Two satellite antennas give a robot its heading, so they must keep their distance from each other. The same part carries the sensor head's base and closes it from below.

Datum: centreline, and the line through both antennas; y runs rearward.
- Antennas: x ±159, y 0, on bulkhead jacks with a 1/4-36 thread 14 long, of which each antenna needs 6.
- Head base above: 94 wide, y -28 to 98, corners of 8 radius, front bowed by 12, open underneath. An O-ring in it seals on this part. M3 threads at x ±41, y -6 and 92.
- Four 14 mm spacers below, at x ±92, y 0 and x ±22, y 76. M5 screws come up through them and reach 7 beyond.
- Antenna leads, 2.5 mm thick: both come up through this part beside the head base, at x 71, y 26 and 52.
- Load: 50 N set down on one antenna.
- Rain and sun; 60 a year.

Everything mounts on one plane, so a single 8 mm plate of 6061-T6, laser-cut and powder-coated, does the work of a frame. Its round holes are drilled, since 3.4 mm is too small to laser cleanly in 8 mm plate, and the four for the spacers' screws are tapped M5. These four and the antenna holes are masked for coating: the jacks have only 6.5 - 6.35 = 0.15 mm of play, and a coat of 0.08 mm on the wall would take 0.16. The faces under each jack and antenna are masked too, since coat on both would leave the antenna only 14 - 8.16 = 5.84 mm of thread. The thickness comes from the jacks: 14 mm of thread less the 6 the antenna needs. It also gives the M5 screws 7 mm of thread, so no nuts are needed.

Under the head base the plate has screw holes but no windows, and it follows the base's outline, because the O-ring needs an unbroken track. The two rear M5 holes come through inside that track, so their screws are set in threadlocker, which also keeps rain out of the thread.

On each side, a 9 mm front bar and a slanting stay run out to the antenna. The stay makes a triangle, so the antenna can't swing fore and aft. With 50 N on an antenna, 67 mm beyond its spacer, the front bar alone would see 3.35 N m / 96 mm³ = 35 MPa; the stay lowers that.

The bars widen to 16 mm round the antenna holes and 14 mm at the spacers. Window corners are rounded to 2 mm.

CAD program (FreeCAD, mm):

```python
"""Truss. The origin lies on the centreline and the underside, 216 behind the line through both antennas."""

from math import atan2, cos, sin, tan
import FreeCAD as App
import Part
from FreeCAD import Vector

CLEAR = {3: 3.4, 4: 4.5, 5: 5.5, 6: 6.6, 8: 9, 12: 12.2}  # clearance holes
TRUSS_T = 8
TRUSS_BAR = 9
TRUSS_Y = -216
TRUSS_REAR_Y = -122
TRUSS_STRUT_X = 92
TRUSS_SHOULDER = (60, -228)
ANTENNA_X = 159
SMA_HOLE = 6.5
SPACER_D, SPACERS = 14, [(s * x, y) for x, y in ((TRUSS_STRUT_X, TRUSS_Y), (22, -140)) for s in (1, -1)]
BASE_W = 94
BASE_FRONT = -244
BASE_REAR = -118
BASE_BOW = 12
BASE_R = 8
BASE_SCREWS = [(sx * 41, y) for sx in (1, -1) for y in (-222, -124)]


def circles(places, d):
    return [Part.makeCylinder(d / 2, TRUSS_T, Vector(x, y, 0)) for x, y in places]


def prism(*points):
    outline = [Vector(x, y, 0) for x, y in points]
    return Part.Face(Part.makePolygon(outline + outline[:1])).extrude(Vector(0, 0, TRUSS_T))


def round_corners(solid, radius):
    """Fillet all the upright edges."""
    return solid.makeFillet(radius, [e for e in solid.Edges if e.BoundBox.ZLength > TRUSS_T / 2])


def base_outline():
    """The plan of the head base: a bowed front and rounded corners."""
    x, y = BASE_W / 2, BASE_FRONT + BASE_BOW
    sides = Part.makePolygon([Vector(x, y, 0), Vector(x, BASE_REAR, 0), Vector(-x, BASE_REAR, 0), Vector(-x, y, 0)])
    bow = Part.Arc(Vector(-x, y, 0), Vector(0, BASE_FRONT, 0), Vector(x, y, 0)).toShape()
    plan = Part.Face(Part.Wire(sides.Edges + [bow]))
    return round_corners(plan.extrude(Vector(0, 0, TRUSS_T)), BASE_R)


root, half = BASE_W / 2, TRUSS_BAR / 2
lean = atan2(TRUSS_REAR_Y - TRUSS_Y - half, ANTENNA_X - root)
under_stay = lambda x: TRUSS_Y + half + (ANTENNA_X - x) * tan(lean) - TRUSS_BAR / cos(lean)
apex, low = ANTENNA_X - TRUSS_BAR / sin(lean), TRUSS_Y + half

side = prism((root, TRUSS_Y - half), (ANTENNA_X, TRUSS_Y - half), (ANTENNA_X, low), (root, TRUSS_REAR_Y), (0, TRUSS_REAR_Y), (0, TRUSS_Y - half))
x0, x1, x2 = root + 6, TRUSS_STRUT_X - half, TRUSS_STRUT_X + half
windows = [
    prism((x0, low), (x1, low), (x1, under_stay(x1)), (x0, under_stay(x0))),
    prism((x2, low), (apex, low), (x2, under_stay(x2))),
]
side = side.cut([round_corners(window, 2) for window in windows])
shoulder = Part.makeBox(TRUSS_SHOULDER[0], TRUSS_Y - TRUSS_SHOULDER[1], TRUSS_T, Vector(0, TRUSS_SHOULDER[1], 0))
side = side.multiFuse(
    circles([(ANTENNA_X, TRUSS_Y)], 16)
    + circles([(TRUSS_STRUT_X, TRUSS_Y)], SPACER_D)
    + [round_corners(shoulder, 1)]
)
truss = side.multiFuse([side.mirror(Vector(0, 0, 0), Vector(1, 0, 0)), base_outline()]).removeSplitter()

for places, d in (([(ANTENNA_X, TRUSS_Y), (-ANTENNA_X, TRUSS_Y)], SMA_HOLE), (SPACERS, 5), (BASE_SCREWS, CLEAR[3])):
    truss = truss.cut(circles(places, d))

result = truss
Part.show(result)
```
